Two flat plates, one above the other, form the centre of a flying crane's frame. Beside each arm this part stands between them and stops them from sliding lengthwise against each other.
- The plates' inner faces are 152 mm apart, and each plate is 5 mm thick.
- Datum: midway between two clamp blocks whose facing sides are 287 mm apart.
- On one line, both plates have 5.5 mm holes at ±126 mm and holes for 6 × 16 mm hardened dowels at ±50 mm.
- The arm's tube comes within 10.5 mm of that line on one side.
- Load: 9.9 kN of vertical shear, and with it 19 kN along each plate.
- As light as that load allows.
- Eighty a year, eight per craft.

Shear in a deep, short panel runs along its diagonals, so I cut away the rest. The web is a 286 × 152 mm frame with two crossed bars. Each bar is 9 × 10 mm and takes 9.9 / (2 × sin 25.5°) = 11.5 kN, about 128 MPa, which suits 7075-T6.

The 10 mm thickness leaves room for threads in the edges and keeps 5.5 mm clear of the tube. The M5 threads at ±126 mm lie where a diagonal runs into the rail, so there is solid metal under the 12 mm rail for the tap drill.

Screws in clearance holes would slip under 19 kN. The dowels carry it instead, two per edge with 9.5 kN each, in holes of 5.98 mm for a press fit. A dowel reaches 11 mm into the 12 mm rail.

The frame is cut by laser, and the edges are then milled to height and drilled. The dowel holes are drilled undersize and reamed to 5.98 mm on the jig, through plate and web at once, so that they line up. Inner corners have 4 mm radii.

The model, in build123d:

```python
"""Shear web, drawn lying flat about its middle: x runs along the arm, y from plate to plate."""

from math import atan2, degrees
from build123d import *

BAY = 152  # between the lower and the upper plates
PITCH = {3: 0.5, 4: 0.7, 5: 0.8, 6: 1, 8: 1.25}  # ISO metric coarse
CORE = {3: 2.5, 4: 3.3, 5: 4.2, 6: 5, 8: 6.8}  # tap drills
DOWEL_D = 6
CLAMP_T = 15
ROOT_CLAMPS = (130, 432)
WEB_T = 10
WEB_RAIL = 12
WEB_BAR = 9
WEB_CORNER = 4
WEB_L = ROOT_CLAMPS[1] - ROOT_CLAMPS[0] - CLAMP_T - 1
WEB_SCREW_X, WEB_DOWEL_X, WEB_THREAD = 126, 50, 13
WEB_DOWEL_HOLE = DOWEL_D - 0.02  # hardened dowels, pressed through plate and web, carry the shear


def tap_drill_depth(size, depth):
    return depth + 3 * PITCH[size]


def tapped(size, depth):
    """A blind thread, with the tap drill's run-out under it."""
    return dict(radius=CORE[size] / 2, counter_bore_radius=size / 2, counter_bore_depth=depth,
                depth=tap_drill_depth(size, depth))


def web_outline(stock=0):
    inner = (WEB_L - 2 * WEB_BAR, BAY - 2 * WEB_RAIL)
    with BuildSketch() as windows:
        Rectangle(*inner)
        for side in (1, -1):
            Rectangle(2 * WEB_L, WEB_BAR, rotation=side * degrees(atan2(inner[1], inner[0])), mode=Mode.SUBTRACT)
        fillet(windows.vertices(), WEB_CORNER)
    with BuildSketch() as outline:
        Rectangle(WEB_L, BAY + 2 * stock)
        add(windows.sketch, mode=Mode.SUBTRACT)
    return outline.sketch


def web_edges(x):
    return [Plane((along, side * BAY / 2, 0), z_dir=(0, side, 0)) for along in (x, -x) for side in (1, -1)]


with BuildPart() as web:
    extrude(web_outline(), WEB_T / 2, both=True)
    with Locations(*web_edges(WEB_SCREW_X)):
        CounterBoreHole(**tapped(5, WEB_THREAD))
    with Locations(*web_edges(WEB_DOWEL_X)):
        Hole(WEB_DOWEL_HOLE / 2, WEB_RAIL + 1)

result = web.part
```
